- Purpose: hold a centrifuge rotor down on its drive cone, and stay in the rotor when it is lifted off and turned over.
- Datum: the flat seat at the top of the rotor's 14 mm bore; depths in mm below it.
- Drive shaft: ends at 20, tapped M8, at least 12 deep, dry.
- On the seat: a disc spring 23 x 12.2 x 1.5, 2 high when free and 1.67 when tight. It must stay on the screw.
- In the bore: a bought O-ring, 9.5 x 2.5, which needs about 16% squeeze.
- Above: the screw is undone through a 21 mm hole, with a 6 mm hexagon key.
- Load: 5 N m on the key, 2.9 kN of pull.
- Conditions: steam at 121 °C, water, ethanol.
- Quantity: 600 a year.

Stainless steel 316 stands the steam and needs no plating that could wear off the thread. The screw is turned from bar.

From the top down, each diameter has its task. The 15 mm head overlaps the spring's 12.2 mm hole and passes the 21 mm opening. It is only 1.5 mm thick, because the socket sinks into the shank. The hexagon is broached 6 mm deep in a hole drilled to 7.5, which leaves room for chips.

The 11.9 mm shank guides the spring with 0.15 mm a side. Its groove, 9.8 mm across, squeezes the O-ring by 16% in the bore. The ring stands wider than the spring's hole, so it also keeps the spring on.

A 6.2 mm neck gives the thread a run-out and is the weakest section: 2,900 / 30.2 = 96 MPa of pull. At 32 mm under the head, the screw has about 9 mm of full thread in the shaft.

CAD program (FreeCAD, mm):

```python
"""Tie-down screw, z up from under its head, which lies 1.67 above the rotor's seat when tight."""

from math import cos, pi, radians, sin, tan

import FreeCAD as App
import Part
from FreeCAD import Vector

lead_in = 0.5
drill_point = 118
thread_chamfer = 1
head_d, head_h = 15, 1.5
shank_d, shank_l, neck_d, neck_l = 11.9, 18.5, 6.2, 2.5
screw_groove_d, screw_groove_w, screw_groove_drop = 9.8, 3.15, 13.5  # squeezes the O-ring by 16%
screw_d = 8
screw_l = 32
socket_af, socket_h, socket_drill, socket_drill_h, socket_csk = 6.05, 6, 6.1, 7.5, 7.5
half_point = radians(drill_point / 2)
screw_tip = [(screw_d / 2 - thread_chamfer, -screw_l), (screw_d / 2, thread_chamfer - screw_l)]
screw_neck = [(screw_d / 2, -shank_l - neck_l), (neck_d / 2, -shank_l - neck_l), (neck_d / 2, -shank_l)]
screw_shank = [(shank_d / 2 - lead_in, -shank_l), (shank_d / 2, 2 * lead_in - shank_l), (shank_d / 2, 0), (head_d / 2, 0)]
screw_head = [(head_d / 2, head_h - lead_in), (head_d / 2 - lead_in, head_h)]


def half_section(corners):
    """A closed face to revolve about z."""
    points = [Vector(r, 0, z) for r, z in corners]
    return Part.Face(Part.makePolygon(points + points[:1]))


def drilled(d, depth, countersink):
    """What a twist drill and a 90 degree countersink take out, going down from z = 0."""
    section = half_section([(0, 1), (countersink / 2 + 1, 1), (d / 2, (d - countersink) / 2),
                            (d / 2, -depth), (0, -depth - d / 2 / tan(half_point))])
    return section.revolve(Vector(0, 0, 0), Vector(0, 0, 1), 360)


section = half_section([(0, -screw_l), *screw_tip, *screw_neck, *screw_shank, *screw_head, (0, head_h)])
screw = section.revolve(Vector(0, 0, 0), Vector(0, 0, 1), 360)

groove_base = Vector(0, 0, -screw_groove_drop - screw_groove_w)
groove = Part.makeCylinder(head_d / 2, screw_groove_w, groove_base)
groove = groove.cut(Part.makeCylinder(screw_groove_d / 2, screw_groove_w, groove_base))
screw = screw.cut(groove)

screw = screw.cut(drilled(socket_drill, socket_drill_h, socket_csk).translated(Vector(0, 0, head_h)))

socket_r = socket_af / 2 / cos(pi / 6)
hexagon = [Vector(socket_r * cos(i * pi / 3), socket_r * sin(i * pi / 3), head_h) for i in range(6)]
socket = Part.Face(Part.makePolygon(hexagon + hexagon[:1])).extrude(Vector(0, 0, -socket_h))
screw = screw.cut(socket)

result = screw
Part.show(result)
```
